Two arms and a lift lever sit on one pivot bar and together raise a sweeper's roller broom. This part joins each of them to the bar. At the arms, distances run along the bar from the flange face of the bearing bush; the lever's joint has the same spacing of plate and cross hole.
- The bar is 22.225 mm in diameter, with an 8 mm cross hole at 24.6 mm.
- The arm is a steel plate, 6.35 mm thick, whose near face is at 6.1 mm. It has a 32 mm hole for this part.
- A shoulder screw, 8 mm in diameter with a 30 mm shoulder and M6 lock nut, locks the joint. It must come out for a change of broom.
- The joint passes up to 70 Nm.
- Both arms must stay level with each other, and the part must not rub on the bush.
- Yearly need: 900.

A plain turned sleeve of S235 welds well into the plate. It is 33.5 mm long and, with the bar centred, starts 1.1 mm from the bush. The length puts the cross hole well outside the plate and its weld.

A gap alone does not keep the sleeve off the bush. Only the two arms' sleeves stop the bar endwise, so a side push shifts it until one of them touches. An acetal washer, 22.5 mm inside, 31 mm outside and 0.5 mm thick, therefore goes on the bar between each arm's sleeve and its bush; the parts list needs two a machine. In the 1.1 mm gap the washer has 0.6 mm of play. A 34 mm sleeve, 0.6 mm from the bush, would leave it only 0.1 mm, too little for a welded and painted frame.

The outside is 31.75 mm, a stock bar size that fits the plate's hole. It is also 1.75 mm more than the screw's shoulder, so the nut tightens on the sleeve and not on the shoulder. Draw it up only snug: at 10 mm across flats it overlaps the 8 mm hole by just 1 mm a side, on a round face, and full torque would sink it into the hole's edge. The shoulder carries the load, and a lock nut stays put without being tight.

The wall is 4.7 mm, but beside the nut the shoulder ends 1.75 mm short of the outside and bears on only 3.0 mm. At 70 Nm the screw presses there with 70 Nm / 26 mm = 2,700 N, or 112 MPa on 3.0 × 8 mm. S235 yields at 235 MPa.

Welding would pull a finished bore out of true. The sleeve is therefore turned undersize. Once it is welded in, the 22.27 mm bore and the 8 mm cross hole are reamed in one jig, which keeps both arms level.

CAD program (FreeCAD, mm):

```python
"""Arm boss, drawn as reamed after welding. At the arms, z = 0 lies 0.6 mm from the bush's flange face, and the boss starts a washer's thickness further out."""

import FreeCAD as App
import Part
from FreeCAD import Vector


def sleeve(bore, outer, length, edge=0.3):
    ring = Part.makeCylinder(outer / 2, length)
    rims = [e for e in ring.Edges if isinstance(e.Curve, Part.Circle)]
    ring = ring.makeChamfer(edge, rims)
    return ring.cut(Part.makeCylinder(bore / 2, length + 2, Vector(0, 0, -1)))


BOSS_D = 31.75
BOSS_L = 34  # from z = 0 to the far end
BOSS_WASHER_T = 0.5  # the acetal washer between an arm's boss and its bush
BOSS_BOLT = 24
BOSS_HOLE = 8
BOSS_BORE = 22.27


def make_arm_boss():
    boss = sleeve(BOSS_BORE, BOSS_D, BOSS_L - BOSS_WASHER_T, 0.5)
    boss = boss.translated(Vector(0, 0, BOSS_WASHER_T))
    hole = Part.makeCylinder(BOSS_HOLE / 2, 40, Vector(-20, 0, BOSS_BOLT), Vector(1, 0, 0))
    return boss.cut(hole)


result = make_arm_boss()
Part.show(result)
```
